In a frameless servo motor, the magnet ring has to be carried on a much thinner shaft, and this part fills the space between them. Along the shaft from its locating shoulder at zero, the seat is 15.03 mm in diameter and 37.5 mm long, with a ball bearing at its end, and has a 5 mm wide key, 20 mm long, standing 2 mm out; the magnet ring is 44 mm inside, 54.8 mm outside and 32 mm long, and must start at 1.5 mm and run true. Peak torque is 7.2 N m, the motor turns at 3000 rpm and the inside may reach 100 °C; 600 a year.

The magnets run with a small air gap, so the outside must be true to the bore. I turn both in one chucking, from C45 bar. Aluminium would be lighter, but with 80 K of warming it would grow about 0.014 mm more than the steel shaft and give away nearly half of the 0.03 mm press fit.

The body is 43.96 mm in diameter, which leaves a thin film of adhesive under the magnet ring. A flange 48 mm across and 1.5 mm thick rests on the shaft's shoulder, and the ring is pushed against it, which sets its place along the shaft. The hub ends level with the ring at 33.5 mm, 4 mm short of the bearing.

The keyway is broached right through, 5 mm wide and 9.8 mm from the axis, so it clears the key's top by 0.3 mm. The peak torque puts 7.2 / 0.0075 = 960 N on the key, about 32 MPa on its flank.

The model, in build123d:

```python
"""Rotor hub. The shaft's locating shoulder lies at z = 37, and z runs from there toward the ball bearing."""

from build123d import *

LEAD = 0.5  # lead-in chamfer
STATOR_Z = 40.5
STACK = 28
ROTOR_BORE = 44
REAR_Z = 74.5
ROTOR_SEAT = 15
ROTOR_Z = 37
ROTOR_KEY = dict(wide=5, long=20, deep=3, z=54, d=ROTOR_SEAT)
ROTOR_KEY_TO = 9.8
ROTOR_HUB_SECTION = [(ROTOR_SEAT, ROTOR_Z, LEAD), (48, ROTOR_Z, 0.3), (48, STATOR_Z - 2), (ROTOR_BORE - 0.04, STATOR_Z - 2), (ROTOR_BORE - 0.04, STATOR_Z + STACK + 2, LEAD),
                     (ROTOR_SEAT, STATOR_Z + STACK + 2, LEAD)]


def outline(points):
    """A closed sketch through (x, y) corners; a third number is a chamfer there, or a radius if negative."""
    with BuildSketch() as sketch:
        with BuildLine():
            Polyline(*[p[:2] for p in points], close=True)
        make_face()
        for x, y, size in (p for p in points if len(p) > 2):
            corner = sketch.vertices().sort_by_distance((x, y, 0))[0]
            chamfer(corner, size) if size > 0 else fillet(corner, -size)
    return sketch.sketch


def half(section):
    """Half the section of a round piece, with the radius along x."""
    return outline([(d / 2, *rest) for d, *rest in section])


def upright(section):
    """The half section stood up beside the z axis, ready to revolve."""
    return Plane.XZ * (half(section) if isinstance(section, list) else section)


with BuildPart() as hub:
    revolve(upright(ROTOR_HUB_SECTION), Axis.Z)
    Box(ROTOR_KEY_TO, ROTOR_KEY["wide"], REAR_Z, align=(Align.MIN, Align.CENTER, Align.MIN), mode=Mode.SUBTRACT)

result = hub.part
```
